A small flight camera hangs between two metal cheeks, and this part sits in each cheek to hold it softly. Datum: the camera's axis at the cheek's mid-thickness, z outward.

The cheek is 4 mm thick there. Towards its head and foot it thickens by up to 0.8 mm on each face, but a rebate round the window keeps it at 4 mm out to 0.8 mm past the window's outline at mid-thickness, and a brim must stay within that rebate. Its window has four lobes, 90° apart, about 8.5 mm wide and reaching 10.5 mm from the axis, with valleys at about 8 mm; it opens 4° both ways from mid-thickness. The camera's flat side lies at z = −3.5. An M2 screw from outside runs through your part into the camera, and its head must not stick out.

The camera is set by hand between 0 and 45° and has to stay there at 10 g. At about 10 g of mass, with its weight 5 mm off the axis, that is 5 N mm. The part goes in by hand from the inner side and must not come out outward. Motors shake the frame, and it flies in rain and sun. We need 10,000 a year.

Soft grip, weather and hand fitting point to silicone, pressed in a two-part mould that parts at the brim.

The plug follows the four lobes, which stop it from turning, and is 0.15 mm larger all round than the window's narrowest section. A brim 0.75 mm thick, which stands 0.45 mm out past the plug, bears on the cheek's inner face, so the insert cannot pass outward.

On the inner side a dome rises 2.3 mm from the cheek. Only 1.5 mm is free before the camera, so the dome is squeezed by 0.8 mm. That squeeze, with the M2 screw's pull, holds the angle; a test must confirm the grip.

Outside, a tapered recess 11 mm across and 3.4 mm deep sinks the screw head and leaves about 3 mm of silicone under it. The screw hole is 2 mm. Two lobes have curved slots 1.8 mm wide. The outer face stands 0.2 mm proud.

The part in CadQuery (millimetres):

```python
"""Camera insert."""

import math

import cadquery as cq

NOSE_POST = (13, -65.8)
CAMERA_W = 19  # micro FPV camera: it tilts on its own two M2 side screws, which clamp it to the inserts
SIDE_WEB = 4
LOBE_R = 10.7
LOBE = [(9.9, -3.8, 2.2), (LOBE_R, 0, 8), (9.9, 3.8, 2.2), (5.6, 5.6, 2)]
PLUG_GRIP, PLUG_PROUD, PLUG_EDGE = 0.15, 0.2, 0.3
CAMERA_GRIP = 0.8  # the camera presses each dome in by so much
DOME_H = NOSE_POST[0] - SIDE_WEB / 2 - CAMERA_W / 2 + CAMERA_GRIP
DOME_R = 7.7  # half an ellipsoid
BRIM, BRIM_T, BRIM_EDGE = 0.6, 0.75, 0.65  # the brim stands 0.6 out past the window's narrowest outline, so 0.45 past the plug, and bears on the cheek's inner face
RECESS_D, RECESS_FLOOR_D, RECESS_DEPTH = 11, 8, 3.4
ARC_SLOT_R, ARC_SLOT_W, ARC_SLOT_SPAN, ARC_SLOT_DEPTH = 7.8, 1.8, 32, 3.6
PIVOT_D = 2  # for the camera's M2 screw


def rounded(corners):
    """A flat shape through corners (x, y, radius)."""
    points = [cq.Vector(x, y, 0) for x, y, _ in corners]
    shape = cq.Face.makeFromWires(cq.Wire.makePolygon(points, close=True))
    for point, (_, _, radius) in zip(points, corners):
        corner = min(shape.Vertices(), key=lambda v: (v.Center() - point).Length)
        shape = shape.fillet2D(radius, [corner])
    return shape


def lobes(grown):
    turns = [(1, 0), (0, 1), (-1, 0), (0, -1)]
    outline = rounded([(c * x - s * y, s * x + c * y, r) for c, s in turns for x, y, r in LOBE])
    return cq.Workplane("XY").newObject(outline.outerWire().offset2D(grown)).toPending()


def arc_slot():
    """The slot on the +y side, cut down from the plug's top."""
    half = math.radians(ARC_SLOT_SPAN / 2)
    s, c = math.sin(half), math.cos(half)
    near, far = ARC_SLOT_R - ARC_SLOT_W / 2, ARC_SLOT_R + ARC_SLOT_W / 2
    return (
        cq.Workplane("XY", origin=(0, 0, outer))
        .moveTo(-far * s, far * c)
        .threePointArc((0, far), (far * s, far * c))
        .tangentArcPoint((near * s, near * c), relative=False)
        .threePointArc((0, near), (-near * s, near * c))
        .tangentArcPoint((-far * s, far * c), relative=False)
        .close()
        .extrude(-ARC_SLOT_DEPTH)
    )


inner, outer = -SIDE_WEB / 2, SIDE_WEB / 2 + PLUG_PROUD

brim = lobes(BRIM).extrude(-BRIM_T).translate((0, 0, inner)).faces("<Z").edges().fillet(BRIM_EDGE)
dome = (
    cq.Workplane("XZ", origin=(0, 0, inner))
    .moveTo(0, -DOME_H)
    .ellipseArc(DOME_R, DOME_H, -90, 0)
    .lineTo(0, 0)
    .close()
    .revolve(360, (0, 0, 0), (0, 1, 0))
)
plug = lobes(PLUG_GRIP).extrude(outer - inner).translate((0, 0, inner)).faces(">Z").edges().fillet(PLUG_EDGE)
slot = arc_slot()
recess = cq.Solid.makeCone(
    RECESS_FLOOR_D / 2, RECESS_D / 2, RECESS_DEPTH, cq.Vector(0, 0, outer - RECESS_DEPTH)
)

result = (
    brim.union(dome)
    .union(plug)
    .cut(slot)
    .cut(slot.rotate((0, 0, 0), (0, 0, 1), 180))
    .cut(cq.Workplane(obj=recess))
    .copyWorkplane(cq.Workplane("XY", origin=(0, 0, outer)))
    .hole(PIVOT_D)
)
```
